A robot's waist must turn 370° and then be caught, which a fixed stop cannot do. Design the loose piece that carries the blow from turret to base. It turns on a 48 mm journal with a 1 mm chamfer at its root; heights count from the floor there. Journal and floor are bare 6061 aluminium. A circlip closes the journal at 22.7 mm. The turret's steel finger, 16 mm wide, sweeps radii 48 to 56.6 mm and reaches down to 16.5 mm. Two rubber buffers lie on the floor, radii 35 to 57 mm and 15 mm high, in a housing of 115 mm bore. Your piece swings 22° to each side before it touches them; their faces will be cut to suit it. Squeezed rubber must not climb out. A runaway brings up to 335 N m, rarely. Fifty a year, indoors.

The finger goes 5° past half a turn each way while the ring stands at 22°, so they meet 17° apart. I lean the flanks of the ring's arm by 17°, and the finger lies flat on them. The arm is 12 mm wide at its neck and ends at radius 56, 1.5 mm inside the housing.

The finger pushes near the top and the rubber pushes back near the floor. That twists the arm: 335 N m / 52 mm = 6.4 kN, times 12 mm between them, is 77 N m, or about 100 MPa of shear in 12 by 22 mm. I therefore mill it from 7075.

A 3 mm lid, 91 mm across, keeps the buffers down. It leaves them 4.5 mm to bulge and clears the finger by 2.5 mm. The ring is 22.5 mm high, 0.2 under the circlip. Its arm is lifted 0.5 mm, so only the hub rubs. The bore is 48.1 mm, countersunk to clear the journal's root. Aluminium galls on dry aluminium, so bore and foot must be greased before the ring goes on.

The model, in CadQuery:

```python
"""Stop ring. Turns freely on the spindle. The striker takes its dog along to either buffer, which lets the waist turn 370 degrees freely and no more."""

import math
import cadquery as cq

STRIKER_IN = 48
STRIKER_T = 8
STRIKER_HALF = 8
DOG_ANGLE, DOG_HALF, DOG_LIFT = 17, 6, 0.5  # the striker meets the ring's dog so far from its middle
STOP_RING_D, STOP_RING_T, STOP_RING_PLAY, STOP_LID_D, STOP_LID_T = 56, 22.5, 0.1, 91, 3
SPINDLE_COLLAR = 48
SPINDLE_ROOT = 1
WAIST_CUP = 115


def polar(r, angle, about=(0, 0)):
    return about[0] + r * math.cos(math.radians(angle)), about[1] + r * math.sin(math.radians(angle))


def dog_outline():
    """A bar whose end flares, so that the striker lies flat on it."""
    apex = (STRIKER_HALF / math.sin(math.radians(DOG_ANGLE)), 0)
    neck = apex[0] + DOG_HALF / math.tan(math.radians(DOG_ANGLE))
    return [
        (0, -DOG_HALF),
        (neck, -DOG_HALF),
        polar(WAIST_CUP, -DOG_ANGLE, apex),
        polar(WAIST_CUP, DOG_ANGLE, apex),
        (neck, DOG_HALF),
        (0, DOG_HALF),
    ]


def disc_with_dog(d, bottom, corner):
    """A disc from bottom to the top of the ring, with the dog joined to it by rounded corners."""
    plane = cq.Workplane("XY", origin=(0, 0, bottom))
    height = STOP_RING_T - bottom
    return (
        plane.polyline(dog_outline()).close().extrude(height)
        .intersect(plane.circle(STRIKER_IN + STRIKER_T).extrude(height))
        .union(plane.circle(d / 2).extrude(height))
        .edges("|Z")
        .filter(lambda e: 0 < e.Center().x < d / 2 and abs(e.Center().y) > 1)
        .fillet(corner)
    )


bore = SPINDLE_COLLAR + STOP_RING_PLAY
ring = (
    disc_with_dog(STOP_RING_D, DOG_LIFT, 5.2)
    .union(cq.Workplane("XY").circle(STOP_RING_D / 2).extrude(DOG_LIFT))
    .union(disc_with_dog(STOP_LID_D, STOP_RING_T - STOP_LID_T, 1.6))
    .cut(cq.Workplane("XY").circle(bore / 2).extrude(STOP_RING_T))
)
ring = ring.faces("<Z").edges(cq.selectors.RadiusNthSelector(0)).chamfer(SPINDLE_ROOT + 0.2)

result = ring
```
